Join a servo motor to the reducer in a robot's elbow, one per robot, 120 robots a year. Datum: the upper face of the reducer's flange, on its axis.

Reducer: flange Ø208; collar Ø179, 16 high, with an O-ring round it 5 to 8 up. The output turns flush with the collar's top. Sixteen M8 screws on Ø194, the first at 11.25°, pass down through your part and the reducer into the arm. The arm's wall leaves Ø210.

Motor: flange 100 square, pilot Ø95 and 3 high, four M8 screws on Ø115 at 45°. It weighs 5.4 kg and gives 12 N m at peak. Its input gear reaches 80 below the motor's face and must end at -40.

The reducer is full of grease, filled from above through an M10 x 1 nipple with the motor in place.

The gear sets the height: 80 - 40 puts the motor's face 40 mm up. Everything else is round and on one axis, so I turn it from 6061-T6 and anodise it. Motor pilot and reducer collar then share one centre line.

Below, a Ø179.03 recess 17 mm deep fits over the collar, takes the O-ring on its wall and leaves 1 mm over the turning output. Above, a Ø95.03 bore takes the pilot.

The flange is Ø208 and 24 mm thick, with sixteen Ø9 holes. From there it steps in to Ø150, which carries the whole motor flange and leaves 15 mm beside the screw heads for a key.

The four M8 threads are 18 mm deep and stop 5 mm short of the recess, so no grease creeps up them. The nipple's thread goes right through at radius 64, clear of the motor's flat side.

The motor's own joint is sealed with liquid gasket. The bore lets grease up to the motor's face, and at the middle of each flat side only 2 mm of that face lies between the bore's chamfer and the open air, too little for an O-ring's groove. So the motor's pilot and the face round it are wiped free of oil and coated before the motor is screwed down, and the gasket sets before the grease goes in. A motor that has been off needs a fresh coat.

CAD program (CadQuery, mm):

```python
"""Elbow motor adapter."""

import cadquery as cq

CLEAR = {3: 3.4, 4: 4.5, 5: 5.5, 6: 6.6, 8: 9, 10: 11, 12: 13.5, 14: 15.5}  # ISO 273 medium
GREASE_D = 10
FIT = 0.03
SERVO_PILOT = 95  # the pilot and the face round it are set in liquid gasket, which keeps the grease in
SERVO_PCD = 115
RV_D = 208
RV_PILOT = 179
RV_COLLAR = 16
ELBOW_ADAPTER_H, ELBOW_ADAPTER_FLANGE, ELBOW_ADAPTER_BOSS, ELBOW_ADAPTER_TAP = 40, 24, 150, 18
ELBOW_PORT = (64, 0)  # the reducer is filled with grease here, from above beside the motor, and drained by a plug in the forearm, below the reducer


def adapter(d, flange, boss, height, bore, collar, recess):
    """A motor adapter: a recess for the reducer's collar below, the motor's pilot bore above."""
    top = cq.Workplane("XY").circle(boss / 2).extrude(height).faces(">Z").edges().chamfer(1)
    return (
        cq.Workplane("XY")
        .circle(d / 2)
        .extrude(flange)
        .faces(">Z").edges().chamfer(0.5)
        .union(top)
        .cut(cq.Workplane("XY").circle((collar + FIT) / 2).extrude(recess))
        .cut(cq.Workplane("XY").circle((bore + FIT) / 2).extrude(height))
        .faces("<Z").edges().chamfer(0.5)
        .edges(cq.selectors.RadiusNthSelector(0)).chamfer(0.5)
    )


result = (
    adapter(RV_D, ELBOW_ADAPTER_FLANGE, ELBOW_ADAPTER_BOSS, ELBOW_ADAPTER_H, SERVO_PILOT, RV_PILOT, RV_COLLAR + 1)
    .faces(">Z").workplane(origin=(0, 0, 0))
    .polarArray(194 / 2, 11.25, 360, 16).hole(CLEAR[8])
    .polarArray(SERVO_PCD / 2, 45, 360, 4).hole(8, ELBOW_ADAPTER_TAP)
    .pushPoints([ELBOW_PORT]).hole(GREASE_D)
)
```
